Design the main piece of a robot's wrist. It straddles the forearm's end and tilts on it by ±125°. Datum: centre of the bend axis, x toward the tool, y left.

- Forearm: a barrel of radius 68 from y −56 to 48, on a tube of radius 50.
- Left support, on the bend axis: seal 62 x 7 from y 52, bearing 65 x 7 from y 59.5.
- Three gears, 54 across, at x 0, 51 and 102, from y 74 to 90, under a separate cover. The middle one turns on a 12 mm pin; the last has a shaft in bearings of 32 and 28, and turns a mitre pair on the tool axis.
- Tool reducer: seat at x 134, pilot 100 x 9, ten M5 on a 112 circle.
- Right: a separate cheek on a face at y −92, with four M8 and two 8 mm dowels.

Peak torques are 610 N m in bend and 410 in twist. Grease inside, splashes outside. 800 a year.

Every kilogram here hangs at the end of the arm, and the piece needs a gear room, a bearing seat and a round neck in one. A356-T6, sand cast in a core package and milled in three set-ups, gives both.

The left cheek, the bridge and the neck are one casting. The right side stays open, so the body slides over the barrel from the left before the other cheek closes it. A cylinder of radius 74 is cut out round the barrel and leaves 6 between raw surfaces. Two scoops in the neck leave about 4 to the forearm's tube at ±125°.

The cheek is 34 thick. Its floor, 22 thick, holds the 65 and 32 mm bearings and the idler's pin, and a 12 deep room takes the lower part of the gears. The bridge is 88 wide and ends in the milled face for the right cheek. The neck is 124 across, like the reducer. Two grease ports serve each room, one to fill and one to let out.

CAD program (build123d, mm):

```python
"""Wrist body."""

import math
from functools import cache
from typing import NamedTuple
from build123d import *

TRAVEL = {"S": (-180, 180), "L": (-90, 135), "U": (-80, 206), "R": (-360, 360), "B": (-125, 125), "T": (-360, 360)}
X, Y, Z, ORIGIN = Vector(1, 0, 0), Vector(0, 1, 0), Vector(0, 0, 1), Vector(0, 0, 0)
CUT = Mode.SUBTRACT
PITCH = {3: 0.5, 4: 0.7, 5: 0.8, 6: 1, 8: 1.25, 10: 1.5, 12: 1.75, 16: 2, 20: 2.5}
TAP_DRILL = {3: 2.5, 4: 3.3, 5: 4.2, 6: 5, 8: 6.8, 10: 8.5, 12: 10.2, 16: 14, 20: 17.5}
SHAFT_KEY = 5
BORE_CLIPS = {28: (29.4, 1.3, 1.2, 2.9), 32: (33.7, 1.3, 1.2, 3.2), 47: (49.5, 1.85, 1.75, 4.4), 65: (68, 2.65, 2.5, 5.8)}  # DIN 472 by bore: groove and its width, the ring's thickness and its radial width at the back
PORT = 8
PORT_PITCH = 1
PORT_THREAD = 10
PRESS = 0.01
WARM_PRESS = 0.03  # of a large ring in aluminium: it is still tight at 60 C
DOWEL_PRESS = 0.02
SLIP = 0.04  # of a keyed gear's bore over its size
LEAD_IN = 0.5
EASE = 30  # degrees from the axis, of the lead-ins for seals and pressed rings


class Holes(NamedTuple):
    """Like holes: their mouths, and the way these face."""
    way: Vector
    points: list
    d: float
    depth: float
    kind: str = "drill"  # drill and tap through pass the wall; tap and ream end in it; ream through; port
    sink: tuple = ()  # counterbore: diameter, depth


class Seat(NamedTuple):
    """A finished bore."""
    way: Vector
    at: Vector
    d: float
    depth: float
    lead_in: float = LEAD_IN
    groove: float = 0  # depth to the far side of a circlip's groove
    angle: float = 45  # of the lead-in


class Reducer(NamedTuple):
    """A cycloidal unit along z: its case seats on z = 0, its carrier's face lies at z = out."""
    ratio: int
    d: float
    flange: float
    body: float
    pilot: float
    top: float
    out: float
    carrier: float
    input: float
    case_screws: tuple  # size, circle, angles
    carrier_screws: tuple
    dowels: tuple = (6, ())  # size, and angles on the circle of the carrier's screws


class Gear(NamedTuple):
    module: float
    teeth: int
    width: float
    bore: float
    play: float = 0  # of the ground bore over its size
    key: int = 0


def spaced(count, first=0):
    return [first + 360 * k / count for k in range(count)]


def grouped(middles, count, step):
    return [middle + step * (k - (count - 1) / 2) for middle in middles for k in range(count)]


def frame(at, way, turn=0):
    """A place whose z points along way."""
    return Plane(at, x_dir=Y if abs(way.X) > 0.9 else X, z_dir=way).location * Rot(0, 0, turn)


def spot(place, *point):
    return (place * Pos(Vector(*point))).position


def heading(place, way):
    return spot(place, way) - place.position


def circle_of(place, across, angles, z=0):
    return [spot(place * Rot(0, 0, angle), across / 2, 0, z) for angle in angles]


T_UNIT = Reducer(36, 124, 10, 100, 9, 26, 29, 84, 46, (5, 112, spaced(10, 18)), (6, 66, grouped(spaced(2, 15), 5, 30)), (6, [105]))
CHEEK_GEAR = Gear(1.5, 34, 16, 15, SLIP, SHAFT_KEY)
T_MITRE_BACK = 34
END_GAP = 0.5
BEARINGS = {"6002": (15, 32, 9), "6010": (50, 80, 16), "6806": (30, 42, 7), "6810": (50, 65, 7), "6902": (15, 28, 7), "6906": (30, 47, 9)}
WIDE = {size: width for size, (_, _, width) in BEARINGS.items()}
TUBE_END_R = 50
BARREL_R = 68
CHEEK_SEAL = (50, 62, 7)
SIDE_BEARING_Y = 55
SIDE_CLIP_Y = SIDE_BEARING_Y + WIDE["6002"]
CHEEK_BEARING_Y = 59.5


def side_seats(at, top):
    return [Seat(Y, at + Y * top, 32 - PRESS, top - SIDE_BEARING_Y, groove=top - SIDE_CLIP_Y, angle=EASE),
            Seat(Y, at + Y * SIDE_BEARING_Y, 28 - PRESS, SIDE_BEARING_Y - T_MITRE_BACK, angle=EASE)]


CHEEK_IN = 50
CHEEK_FLOOR = 72
CHEEK_OUT = 84
ROUND_CHEEK_IN = -92
IDLER_X = CHEEK_GEAR.module * CHEEK_GEAR.teeth
SIDE_X, NECK_X, NECK_R = 2 * IDLER_X, 134, 62
CHEEK = [(-50, -24), (-30, -46), (120, -46), (140, -24), (140, 24), (120, 46), (-30, 46), (-50, 24)]
CHEEK_ROOM = [(-36, -35), (131, -29), (131, 29), (-36, 35)]
T_SEAT = frame(X * NECK_X, X)
WRIST_SEATS = [
    Seat(Y, Y * CHEEK_FLOOR, 65 - WARM_PRESS, CHEEK_FLOOR - CHEEK_BEARING_Y, groove=CHEEK_FLOOR - CHEEK_BEARING_Y - WIDE["6810"], angle=EASE),
    Seat(Y, Y * CHEEK_BEARING_Y, CHEEK_SEAL[1], CHEEK_SEAL[2] + END_GAP, angle=EASE),
    *side_seats(X * SIDE_X, CHEEK_FLOOR),
    Seat(X, X * NECK_X, T_UNIT.body, T_UNIT.pilot + 1),
]
WRIST_HOLES = {
    "reducer": Holes(X, circle_of(T_SEAT, *T_UNIT.case_screws[1:]), 5, 12, "tap"),
    "cover": Holes(Y, [Vector(x, CHEEK_OUT, side * z) for x, z in ((-27, 38), (48, 39), (116, 38)) for side in (-1, 1)], 5, 12, "tap"),
    "idler": Holes(Y, [Vector(IDLER_X, CHEEK_FLOOR, 0)], 12, CHEEK_FLOOR - CHEEK_IN, "ream through"),
    "cheek": Holes(-Y, [Vector(x, ROUND_CHEEK_IN, side * z) for x, z in ((82, 28), (100, 12)) for side in (-1, 1)], 8, 18, "tap"),
    "dowels": Holes(-Y, [Vector(98, ROUND_CHEEK_IN, side * 32) for side in (-1, 1)], 8 - DOWEL_PRESS, 14, "ream"),
}
CHEEK_PORTS = [Holes(Z * side, [Vector(20, 77, side * 46)], PORT, 14, "port") for side in (-1, 1)]
NECK_PORTS = [Holes(way, [X * 114 + way * NECK_R], PORT, 40, "port") for way in (heading(Rot(angle, 0, 0), Z) for angle in (158, 22))]  # radial, beside the scoops


def outline(plane, corners, r=0):
    """A polygon with rounded corners; a corner's third number is its own radius."""
    with BuildSketch(plane) as sketch:
        Polygon(*[tuple(corner[:2]) for corner in corners], align=None)
        for corner in corners:
            if radius := corner[2] if len(corner) > 2 else r:
                fillet(sketch.vertices().sort_by_distance((*corner[:2], 0))[0], radius)
    return sketch.sketch


def across(axis, at):
    """The sketch plane across an axis: (y, z) across x, (x, z) across y, (x, y) across z."""
    return Plane.YZ.offset(at) if axis == X else Plane.XZ.offset(-at) if axis == Y else Plane.XY.offset(at)


def prism(axis, corners, start, end, r=0, edge=0, taper=0, mode=Mode.ADD, place=Location()):
    """Extrudes an outline along an axis; edge rounds its far rim."""
    way = axis * math.copysign(1, end - start)
    with BuildPart() as feature:
        face = outline(across(axis, start), corners, r).face()
        extrude(face if face.normal_at().dot(way) > 0 else -face, abs(end - start), taper=taper)
        if edge:
            fillet(feature.faces().sort_by(Axis(ORIGIN, way))[-1].edges(), edge)
    add(place * feature.part, mode=mode)


def turned(profile, place=Location(), mode=Mode.ADD):
    """Revolves a profile of (radius, z) about the place's z."""
    revolve(place * outline(Plane.XZ, profile), Axis(place.position, heading(place, Z)), mode=mode)


def rod(d, start, end, place=Location(), mode=Mode.ADD):
    with Locations(place * Pos(0, 0, (start + end) / 2)):
        Cylinder(d / 2, abs(end - start), mode=mode)


def drill(*groups):
    down = (Align.CENTER, Align.CENTER, Align.MAX)
    for holes in groups:
        with Locations(*[frame(point, holes.way) for point in holes.points]):
            Cylinder(holes.d / 2, PORT_THREAD if holes.kind == "port" else holes.depth, align=down, mode=CUT)
            if holes.kind == "port":
                Cylinder((holes.d - PORT_PITCH) / 2, holes.depth, align=down, mode=CUT)
            if holes.kind == "tap":
                Cylinder(TAP_DRILL[holes.d] / 2, holes.depth + 2 * PITCH[holes.d], align=down, mode=CUT)
            if holes.kind == "ream":
                core = round(holes.d - 0.3, 1)
                Cylinder(core / 2, holes.depth + 0.5, align=down, mode=CUT)
                with Locations(-Z * (holes.depth + 0.5)):  # the drill's point
                    Cone(0, core / 2, 0.3 * core, align=down, mode=CUT)
            if holes.sink:
                Cylinder(holes.sink[0] / 2, holes.sink[1], align=down, mode=CUT)


def dowel_slot(slot):
    with BuildSketch(Plane(slot.floor, x_dir=slot.along, z_dir=slot.way)) as sketch:
        SlotOverall(slot.length, slot.d)
    extrude(sketch.sketch, slot.depth, mode=CUT)


def bore(*seats):
    for seat in seats:
        r, lead = seat.d / 2, seat.lead_in
        throat = [(r, -lead / math.tan(math.radians(seat.angle)))] if lead else []
        turned([(0, 0), (0, -seat.depth), (r, -seat.depth), *throat, (r + lead, 0)], frame(seat.at, seat.way), CUT)
        if seat.groove:
            floor, width, *_ = BORE_CLIPS[round(seat.d)]
            rod(floor, -seat.groove, width - seat.groove, frame(seat.at, seat.way), CUT)


def blend(part, r):
    """Fillets the seam that the last feature left."""
    fillet(part.edges(Select.NEW), r)


def hollowed(skin, room):
    with BuildPart() as casting:
        add(skin)
        add(room, mode=CUT)
    return casting.part


@cache
def wrist_body_skin():
    with BuildPart() as skin:
        prism(Y, [(50, -44), (112, -44, 16), (112, 44, 16), (50, 44)], CHEEK_IN + 4, ROUND_CHEEK_IN)  # bridge
        turned([(0, 84), (42, 84), (NECK_R, 106, 12), (NECK_R, NECK_X), (0, NECK_X)], frame(ORIGIN, X))
        blend(skin, 8)
        rod(2 * BARREL_R + 12, ROUND_CHEEK_IN, CHEEK_IN + 4, frame(ORIGIN, Y), CUT)
        for side in (-1, 1):  # scoops clear the forearm's raw tube by 4 at the ends of the bend
            rod(2 * TUBE_END_R + 9, 0, 200, Rot(0, side * (180 - TRAVEL["B"][1]), 0) * frame(ORIGIN, X), CUT)
        prism(Y, CHEEK, CHEEK_IN, CHEEK_OUT, r=14)
        rod(T_UNIT.d + 2, NECK_X, NECK_X + 20, frame(ORIGIN, X), CUT)
    return skin.part


@cache
def wrist_body_room():
    with BuildPart() as room:
        prism(Y, CHEEK_ROOM, CHEEK_OUT, CHEEK_FLOOR, r=28)
        rod(58, CHEEK_IN, CHEEK_FLOOR, frame(ORIGIN, Y))
        prism(Y, [(SIDE_X - 23, -23, 22), (NECK_X, -23), (NECK_X, 23), (SIDE_X - 23, 23, 22)], 35, -38)
    return room.part


casting = hollowed(wrist_body_skin(), wrist_body_room())
seats = WRIST_SEATS
holes = WRIST_HOLES
ports = CHEEK_PORTS + NECK_PORTS
slots = ()

with BuildPart() as piece:
    add(casting)
    bore(*seats)
    drill(*holes.values(), *ports)
    for slot in slots:
        dowel_slot(slot)

result = piece.part
```
